This is the frame of a 200 mm linear slide: 396 mm long, screwed to a flat machine bed with M4 screws from above, carrying 177 N of load and 510 N of peak thrust indoors, 1,000 a year. With lengths from its motor end, heights from its underside and sides from the middle, a guide rail 24 wide and 290 long sits 5.5 up, centred at 211.5, on seven M4 at 40 pitch; a bearing housing (to 57.5) and a far support (from 375.5) stand 11 up on feet 48 wide, held by M4 at 22 and 45 (±17) and at 386 (±16), and placed by 4 mm dowels at 51.5 and 379 (±16), the far pair removable from below. The housing has driver holes over bed screws at 32.5 (±17), side panels bear 59 apart on M3 at 7.5 and 17.5 up, 7.5 from each end, and a carriage 47 wide runs between, its 40 wide block reaching down to 8.9.

A constant section 396 mm long, a thousand times a year, suits an extrusion in 6063-T6, with milling where parts sit or have to pass. I make it a channel: walls 5 mm thick and 22 high stiffen the floor, take the panels' screws and leave 49 mm for the carriage.

The two lands at 11 mm and the rail's seat at 5.5 are milled. The seat has a 2 mm high shoulder on one side, which sets the rail straight, and 0.4 mm of play on the other. Between the lands the floor is cut to 7.5 mm. Twelve bed screws at 60 pitch are counterbored to 3.1 mm above the underside, so their 4 mm heads end at 7.1, below the floor and 1.8 mm below the block.

Dowel holes are reamed to 3.97 for a press fit, 5 mm deep. Under the far pair, 3.8 mm holes run on through the floor for a punch. The rail's threads have just the 5.5 mm floor, so its screws must be tightened gently.

The part in CadQuery (millimetres):

```python
"""Base, with x = 0 at its motor end and z = 0 at its underside.

The x places among the constants count from the slide's motor face, 9.5 mm (BODY_X) before that end.
"""

import math
import cadquery as cq

M3_D, M3_PITCH = 3, 0.5
M4_D = 4
M4_CLEAR = 4.5  # clearance hole
M4_HEAD_DEPTH = M4_D + 0.4  # counterbore that just sinks the head
DRILL_POINT = 140
RUN_OUT = 2  # pitches of drilled hole under a tap
EDGE = 0.3  # chamfer on small fits
DIE_R = 0.4  # least corner of an extrusion
HEAD_WAY_D = 7.5  # lets an M4 cap head through
LENGTH = 410
FLANGE_T = 9
END_PLATE_T = 4
END_PLATE_X = LENGTH - END_PLATE_T
SEAM = 0.5  # base, panels and cover stop short of flange and end plate, which seat on the supports alone
BODY_X = FLANGE_T + SEAM
BODY_L = END_PLATE_X - SEAM - BODY_X
DOWEL_PRESS_D = 3.97
DOWEL_L = 10
REAM_STOCK, REAM_RUN_OUT = 0.2, 1
PUNCH_WAY_D = round(DOWEL_PRESS_D - REAM_STOCK, 1)  # the far dowels are driven out from below to free the screw
BASE_W, CHANNEL_W, WALL_H = 59, 49, 22
BASE_H = 11  # lands for the supports
SEAT_Z, SEAT_PLAY = 5.5, 0.4  # the rail lies against the +y wall
RUNWAY_L, RUNWAY_Z, RUNWAY_R = 310, 7.5, 8.5
MOUNT_FIRST_X, MOUNT_Y, MOUNT_PITCH, MOUNT_COUNT = 42, 17, 60, 6  # the first pair takes the thrust, under the housing
MOUNT_SEAT_Z = RUNWAY_Z - M4_HEAD_DEPTH
PANEL_RIM_R = 1
PANEL_SCREW_INSET, PANEL_SCREW_Z, PANEL_TAP = 8, (7.5, 17.5), 6
HOUSING_L = 58
HOUSING_END = FLANGE_T + HOUSING_L
SUPPORT_L = 21
SUPPORT_X = END_PLATE_X - SUPPORT_L
DOWEL_Y, HOUSING_DOWEL_X, SUPPORT_DOWEL_X = 16, 61, 388.5
HOUSING_HOLD_X, HOUSING_HOLD_Y = (31.5, 54.5), 17  # hold-down screws
SUPPORT_HOLD_X = 395.5
SUPPORT_HOLD_Y = 16
RETAINER_T = 6.5
CLAMP_GAP = 0.5  # between the housing and the retainer, the plate that clamps its bearings
RETAINER_X = HOUSING_END + CLAMP_GAP
NUT_FLANGE_T = 10
RAIL_W = 24
RAIL_PITCH = 40
RAIL_HOLES = 7
CARRIAGE_X, CARRIAGE_L = 124, 60
BOSS_L = 4  # keeps the nut's flange clear of the block's end
NUT_X = CARRIAGE_X + CARRIAGE_L / 2 + BOSS_L
STRIKER_T = 3
STRIKER_X = NUT_X + NUT_FLANGE_T
BUFFER_L = 12
TRAVEL = (
    RETAINER_X + RETAINER_T - (CARRIAGE_X - CARRIAGE_L / 2 - BUFFER_L),
    SUPPORT_X - BUFFER_L - (STRIKER_X + STRIKER_T),
)
RAIL_MID = CARRIAGE_X + sum(TRAVEL) / 2


def pairs(xs, y):
    """A place on each side of the middle plane, at each x."""
    return [(x, way * y) for x in xs for way in (-1, 1)]


def row(middle, pitch, count):
    return [middle + (k - (count - 1) / 2) * pitch for k in range(count)]


RAIL_SCREW_X = row(RAIL_MID, RAIL_PITCH, RAIL_HOLES)
RUNWAY_MID = (HOUSING_END + SUPPORT_X) / 2
MOUNT_X = [MOUNT_FIRST_X + k * MOUNT_PITCH for k in range(MOUNT_COUNT)]
PANEL_SCREW_X = (FLANGE_T + PANEL_SCREW_INSET, END_PLATE_X - PANEL_SCREW_INSET)


def base_section():
    outer, inner, wall = BASE_W / 2, CHANNEL_W / 2, RAIL_W / 2
    side = [(outer, 0), (outer, WALL_H), (inner, WALL_H), (inner, BASE_H)]
    seat = [(wall, BASE_H), (wall, SEAT_Z), (-wall - SEAT_PLAY, SEAT_Z), (-wall - SEAT_PLAY, BASE_H)]
    return side + seat + [(-y, z) for y, z in reversed(side)]


def bore(mouth, d, depth):
    """A cutter down from z = 0: the mouth's outline (r, z), then a drilled hole."""
    tip = d / 2 / math.tan(math.radians(DRILL_POINT / 2))
    outline = [(0, 0), *mouth, (d / 2, mouth[-1][1]), (d / 2, -depth), (0, -depth - tip)]
    return cq.Workplane("XZ").polyline(outline).close().revolve(360, (0, 0), (0, 1)).val()


def tapped(d, pitch, depth):
    return bore([(d / 2, 0), (d / 2, -depth)], d - pitch, depth + RUN_OUT * pitch)


def reamed(d, depth):
    mouth = [(d / 2 + EDGE, 0), (d / 2, -EDGE), (d / 2, -depth)]
    return bore(mouth, round(d - REAM_STOCK, 1), depth + REAM_RUN_OUT)


base = (
    cq.Workplane("YZ")
    .polyline(base_section())
    .close()
    .extrude(BODY_L)
    .edges("(|X and >Z) exc (<Y or >Y)")
    .fillet(PANEL_RIM_R)
    .edges("(|X and >Z) and (<Y or >Y)")
    .fillet(DIE_R)
)

runway = (
    cq.Workplane("XY", origin=(RUNWAY_MID - BODY_X, 0, RUNWAY_Z))
    .box(RUNWAY_L, CHANNEL_W, BASE_H - RUNWAY_Z, centered=(True, True, False))
    .edges("|Z")
    .fillet(RUNWAY_R)
)
base = base.cut(runway)

dowel_hole = reamed(DOWEL_PRESS_D, DOWEL_L / 2)
base = (
    base.copyWorkplane(cq.Workplane("XY", origin=(-BODY_X, 0, BASE_H)))
    .pushPoints([(x, 0) for x in RAIL_SCREW_X])
    .hole(M4_D)
    .pushPoints(pairs(HOUSING_HOLD_X, HOUSING_HOLD_Y) + pairs([SUPPORT_HOLD_X], SUPPORT_HOLD_Y))
    .hole(M4_D)
    .pushPoints(pairs([HOUSING_DOWEL_X, SUPPORT_DOWEL_X], DOWEL_Y))
    .cutEach(lambda loc: dowel_hole.moved(loc), True)
    .pushPoints(pairs([SUPPORT_DOWEL_X], DOWEL_Y))
    .hole(PUNCH_WAY_D)
    .pushPoints(pairs(MOUNT_X, MOUNT_Y))
    .cboreHole(M4_CLEAR, HEAD_WAY_D, BASE_H - MOUNT_SEAT_Z)
)

panel_hole = tapped(M3_D, M3_PITCH, PANEL_TAP)
for way in (-1, 1):
    side = cq.Plane(origin=(-BODY_X, way * BASE_W / 2, 0), xDir=(1, 0, 0), normal=(0, way, 0))
    base = (
        base.copyWorkplane(cq.Workplane(side))
        .pushPoints([(x, -way * z) for x in PANEL_SCREW_X for z in PANEL_SCREW_Z])
        .cutEach(lambda loc: panel_hole.moved(loc), True)
    )

result = base
```
